- Holds the elastic buffer that ends a slide's stroke, and is the hard stop if the buffer is squeezed flat.
- Seat: a 10 mm H7 hole in aluminium, at least 10 mm deep. Of a slide's two seats, one is open at the far end and has a sharp mouth; the other is blind and has a 0.3 mm chamfer at its mouth. The cup must not work loose or sink in.
- Buffer: a polyurethane column 9 mm long, 6.9 mm across at the foot, with an 8.2 mm bead about 1 mm from the foot and a 1.6 mm hole right through. It snaps in, stands 1.7 mm proud and needs room to bulge.
- Opposite: the end of a steel M10 screw, its flat 8.6 mm across.
- Force: 1,250 N at each stop, at 10 bar.
- Trapped air must be able to leave under the buffer.
- Quantity: 6,000 a year, for damp shop air.

A steel screw may strike the rim, so the cup is stainless 420, turned, hardened to 50 HRC and ground where it is pressed in. At 10.03 mm it is an interference fit in the H7 hole. A flange, 11.8 mm across and 1 mm thick, keeps it from sinking in and spreads the blow on the aluminium. In a plain corner under the flange, the grinding wheel would leave a fillet of about 0.2 mm and so keep the flange off the sharp-mouthed seat. An undercut there, 1 mm wide and 9.6 mm across, gives the wheel its run-out and leaves 1 mm of wall.

The bore is 7.6 mm wide, 0.35 mm clear of the buffer all round for its bulge, and 7.3 mm deep, so a 9 mm buffer stands 1.7 mm proud. A groove of 8.3 mm at the bottom holds the bead, and a 2 mm hole vents the floor. In the blind seat that hole leads only to a closed pocket, so there the air leaves through the buffer's own 1.6 mm hole as the buffer snaps in. The wall is thinnest at the groove: 1,250 N on 25 mm² gives 50 MPa.

One limit remains. The bore's chamfer reaches 8.0 mm and the screw's flat 8.6 mm, so metal meets metal on a ring only 0.3 mm wide.

The part in OpenSCAD (millimetres):

```openscad
// Stop cup.

$fn = 96;

FACE_LEAD = 0.2;  // chamfer at the mouth of a hole in a load face
CUP_D = 10.03;  // s6 in the H7 seat
CUP_L = 8;
CUP_FLANGE_D = 11.8;
CUP_FLANGE_T = 1;
CUP_RELIEF_D = 9.6;  // run-out for the grinding wheel under the flange
CUP_RELIEF_W = 1;
CUP_BORE = 7.6;
CUP_DEPTH = 7.3;
CUP_GROOVE_D = 8.3;  // keeps the buffer's bead
CUP_GROOVE_W = 1.3;
CUP_VENT = 2;
CUP_LEAD = 0.5;

// A round piece, from the (diameter, z) corners of half its section.
module turned(points) {
    rotate_extrude()
        polygon([for (p = points) [p[0] / 2, p[1]]]);
}

module cup() {
    floor_z = CUP_FLANGE_T - CUP_DEPTH;

    turned([
        // outside, from the bottom up
        [CUP_VENT, -CUP_L],
        [CUP_D - 2 * CUP_LEAD, -CUP_L],
        [CUP_D, -CUP_L + CUP_LEAD],
        [CUP_D, -CUP_RELIEF_W],
        [CUP_RELIEF_D, -CUP_RELIEF_W],
        [CUP_RELIEF_D, 0],
        [CUP_FLANGE_D, 0],
        [CUP_FLANGE_D, CUP_FLANGE_T],
        // bore, groove and vent, from the top down
        [CUP_BORE + 2 * FACE_LEAD, CUP_FLANGE_T],
        [CUP_BORE, CUP_FLANGE_T - FACE_LEAD],
        [CUP_BORE, floor_z + CUP_GROOVE_W],
        [CUP_GROOVE_D, floor_z + CUP_GROOVE_W],
        [CUP_GROOVE_D, floor_z],
        [CUP_VENT, floor_z]
    ]);
}

cup();
```
